- The fixed contact of a 630 A knife switch: a pair of blades swings over it from the front.
- Datum: the front face of its terminal plate, at the plate's inner end. x runs out from the face, y along the plate.
- The plate is 4 mm thick, with a slot 45 × 4 mm centred at y = 30. It can bear a shoulder from y = 5 to 55. Behind it is a recess 50 × 9 × 2 mm.
- Blades hinge about x = 44.5, y = −64.5. Closed, they press at (39, 13) and (38, 28), 110 N a spot, with 4 mm between opposite spots. Before entry that gap is about 3 mm.
- End stop: a steel edge lands along the line from (48, 5) to (55.5, 36.5), with about 910 N spread along it.
- 15,000 a year.

Slot and blades both ask for 4 mm, so the tongue is blanked from 4 mm copper ETP strip and tinned.

The tenon fills the slot with 45 × 4 = 180 mm², or 3.5 A/mm². A shoulder at each end sets the height. Behind the plate the tail is upset into a head 1.2 mm high that overhangs 1 mm all round, within the recess.

The front edge follows the stop line, so the steel lands along its whole length. A square 4 mm nose would jam against spots only 3 mm apart. Both sides are bevelled by 1 mm at 8 degrees, leaving a 2 mm nose that enters freely and spreads the blades. The bevel is 7 mm long and the nearer spot rests about 11 mm behind the nose, on full thickness. At 910 N the 2 mm nose sees about 16 MPa.

The part in FreeCAD (millimetres):

```python
"""Contact tongue."""

from math import radians, tan

import FreeCAD as App
import Part
from FreeCAD import Vector

HEIGHT = 270
CORNER = 2
PLATE_L = 119
PLATE_T = 4
TONGUE_T, ROOT_FROM, ROOT_TO, KNEE = 4, 5, 55, 17
TENON_L, TENON_AT = 45, (ROOT_FROM + ROOT_TO) / 2  # a push fit in the plate, with a shoulder at each end
RIVET_OVER = 1
RIVET_H = 1.2
BEVEL, BEVEL_ANGLE = 1, 8  # lead-in of the contact tongue
PIVOT_OUT = 44.5
PIVOT_AT = 32.5
PIVOT = (0, -PIVOT_OUT, PLATE_L - PIVOT_AT)
LEAN = 4
ARM_BACK = 18
STOP_AT = 100
STOP_SLANT = 17
Z = Vector(0, 0, 1)
STOP = App.Placement(Vector(ARM_BACK, STOP_AT, 0), App.Rotation(Z, -STOP_SLANT))
NOSE = App.Placement(Vector(PIVOT_OUT, PIVOT[2] + PLATE_L - HEIGHT, 0), App.Rotation(Z, LEAN)) * STOP


def mirrored(*half):
    return [*half, *[(-x, y) for x, y in reversed(half)]]


def nose(y):
    """A point of the contact tongue's front edge."""
    return NOSE.Base.x + (y - NOSE.Base.y) * tan(radians(STOP_SLANT - LEAN)), y


def root(depth):
    """A tongue's outline from its knee round the tenon; each corner carries its radius."""
    tenon = [(x, TENON_AT + y, 0) for y, x in mirrored((TENON_L / 2, 0), (TENON_L / 2, -depth))]
    return [(KNEE, ROOT_TO, CORNER), (0, ROOT_TO, 0), *tenon, (0, ROOT_FROM, 0)]


TIP = [(*nose(y), CORNER) for y in (ROOT_FROM, NOSE.Base.y)]


def prism(points, direction):
    return Part.Face(Part.makePolygon(points + points[:1])).extrude(direction)


def tongue(front):
    """As riveted into its plate."""
    outline = root(PLATE_T) + front
    body = prism([Vector(x, y, -TONGUE_T / 2) for x, y, _ in outline], Vector(0, 0, TONGUE_T))
    corners = [Vector(x, y, 0) for x, y, radius in outline if radius]
    body = body.makeFillet(
        CORNER,
        [e for e in body.Edges if any(e.CenterOfMass.distanceToPoint(c) < 1e-4 for c in corners)],
    )

    length, width = TENON_L + 2 * RIVET_OVER, TONGUE_T + 2 * RIVET_OVER
    rivet = Part.makeBox(
        RIVET_H, length, width, Vector(-PLATE_T - RIVET_H, TENON_AT - length / 2, -width / 2)
    )
    rivet = rivet.makeFillet(
        RIVET_OVER,
        [e for e in rivet.Edges if abs(e.CenterOfMass.x + PLATE_T + RIVET_H) < 1e-4],
    )
    return body.fuse(rivet).removeSplitter()


run = BEVEL / tan(radians(BEVEL_ANGLE))
contact = tongue(TIP)
for side in (1, -1):
    profile = [(-run, TONGUE_T / 2), (0, TONGUE_T / 2 - BEVEL), (0, TONGUE_T / 2)]
    wedge = prism([Vector(x, -ROOT_TO, side * z) for x, z in profile], Vector(0, 2 * ROOT_TO, 0))
    contact = contact.cut(wedge.transformed(NOSE.toMatrix()))

result = contact
Part.show(result)
```
